A robot's lift screw raises its tool shaft through this link. Datum: tool shaft's axis, z = 0 on the face that lands on the lower buffer; the screw's axis is at x −65.

- Ball nut: its flange lies on top at z 37, with a 24 mm pilot reaching 2 mm down and four M4 clearance holes 16 mm from its axis, at 60°, 120°, 240° and 300°. It must be able to shift 0.2 mm any way before it is tightened.
- Tool shaft: a bearing pair, 28 mm across and up to 0.5 mm under 14 mm high, with its lower face at z 4. A flat ring clamps its outer rings from above with four M3 screws on a 34.5 mm circle, the first at 45°.
- Both axes parallel.
- Loads: 225 N between the axes; in a landing 1,530 N down through the bearings.
- A roof at z 28 over the shaft rises 15° rearward to x −43; behind that z 60 is free. Side room ±27.
- In a landing the screw's bearing block comes up under the link to z 27.5, from x −86 to −44.
- Keep it light; 1,000 a year.

The nut sits high and the bearings sit low under a sloping roof, so the link is cranked. A nose 17.4 mm high holds the bearings, a 10 mm web rises behind it, and an 8 mm tail carries the nut. A 7 mm bevel on the web's top front edge clears the roof.

It is milled from 6061, with the nut's face and the bearing seat cut in one set-up so that both axes stand parallel.

The seat is 13.4 mm deep. Even the lowest pair stands proud of it, so the ring always clamps. Below it a 4 mm lip carries the landing: 1,530 N on a ring from 24 to 28 mm is about 9 MPa.

The nut's pilot has a 25 mm hole, which gives it 0.5 mm all round. The 225 N make at most 14.6 N m across the 65 mm. Beside the nut's hole and screw threads, where the tail is weakest, that is under 100 MPa even without the nut's flange to stiffen it.

CAD program (CadQuery, mm):

```python
"""Bridge. Cranked, so that the ball nut rides high while the tool shaft's bearings stay low under the sloping roof."""

import math
import cadquery as cq


def polar(radius, angle, x=0):
    return x + radius * math.cos(math.radians(angle)), radius * math.sin(math.radians(angle))


def circle_of(pcd, count, start=0, x=0):
    return [polar(pcd / 2, start + k * 360 / count, x) for k in range(count)]


OUTER_L = 150
PITCH = {3: 0.5, 4: 0.7, 5: 0.8, 8: 1.25, 16: 1.5}
LEAD_IN = 0.5
PAIR_NIP = 0.6  # the seat is so much shallower than the bearing pair's nominal height; the pair comes up to 0.5 under that
SCREW_X = 85
SPLINE_BEARING = {"bore": 15, "race": 19.2, "od": 28, "width": 7}
NUT_ROOM = 25  # the nut floats on its screws, which are tightened once the bridge has run through its stroke
NUT_SCREWS = [polar(16, a) for a in (60, 120, 240, 300)]
BRIDGE_W, BRIDGE_H, BRIDGE_REAR, BRIDGE_WEB, BRIDGE_NOSE_H, BRIDGE_TAIL_T, BRIDGE_BEVEL = 42, 37, -82, (-42, -32), 18, 8, 7
BRIDGE_SPAN = OUTER_L - SCREW_X
BRIDGE_LIP, BRIDGE_NOSE_TOP = BRIDGE_NOSE_H - 2 * SPLINE_BEARING["width"], BRIDGE_NOSE_H - PAIR_NIP
RETAINER_BORE = 24
RETAINER_SCREWS = circle_of(34.5, 4, 45)

CENTRE = [(0, 0)]


def block(x0, x1, z0, z1):
    """A block from x0 to x1 and z0 to z1, wider than the bridge."""
    return cq.Workplane(origin=(x0, 0, z0)).box(x1 - x0, 2 * BRIDGE_W, z1 - z0, centered=(False, True, False))


def seat(body, d, depth=None, edge=LEAD_IN):
    """A bore with a lead-in."""
    return body.pushPoints(CENTRE).cskHole(d, d + 2 * edge, 90, depth)


def tapped(body, spots, m, depth):
    """Blind threads; the tap drill goes three pitches further."""
    body = body.pushPoints(spots).hole(m, depth)
    return body.pushPoints(spots).hole(m - PITCH[m], depth + 3 * PITCH[m])


bridge = (
    cq.Workplane("XY")
    .moveTo(0, -BRIDGE_W / 2)
    .threePointArc((BRIDGE_W / 2, 0), (0, BRIDGE_W / 2))
    .lineTo(BRIDGE_REAR, BRIDGE_W / 2)
    .lineTo(BRIDGE_REAR, -BRIDGE_W / 2)
    .close()
    .extrude(BRIDGE_H)
    .edges("|Z and <X")
    .fillet(5)
    .cut(block(BRIDGE_WEB[1], BRIDGE_W, BRIDGE_NOSE_TOP, BRIDGE_NOSE_TOP + BRIDGE_H))
    .cut(block(BRIDGE_REAR, BRIDGE_WEB[0], 0, BRIDGE_H - BRIDGE_TAIL_T))
    .faces(">Z")
    .edges(">X")
    .chamfer(BRIDGE_BEVEL)  # clears the sloping roof
)

# nose
bridge = bridge.copyWorkplane(cq.Workplane(origin=(0, 0, BRIDGE_NOSE_TOP)))
bridge = seat(bridge, SPLINE_BEARING["od"], BRIDGE_NOSE_TOP - BRIDGE_LIP)
bridge = bridge.pushPoints(CENTRE).hole(RETAINER_BORE)
bridge = tapped(bridge, RETAINER_SCREWS, 3, 7)

# tail
bridge = bridge.copyWorkplane(cq.Workplane(origin=(-BRIDGE_SPAN, 0, BRIDGE_H)))
bridge = seat(bridge, NUT_ROOM)
bridge = bridge.pushPoints(NUT_SCREWS).hole(4)

result = bridge
```
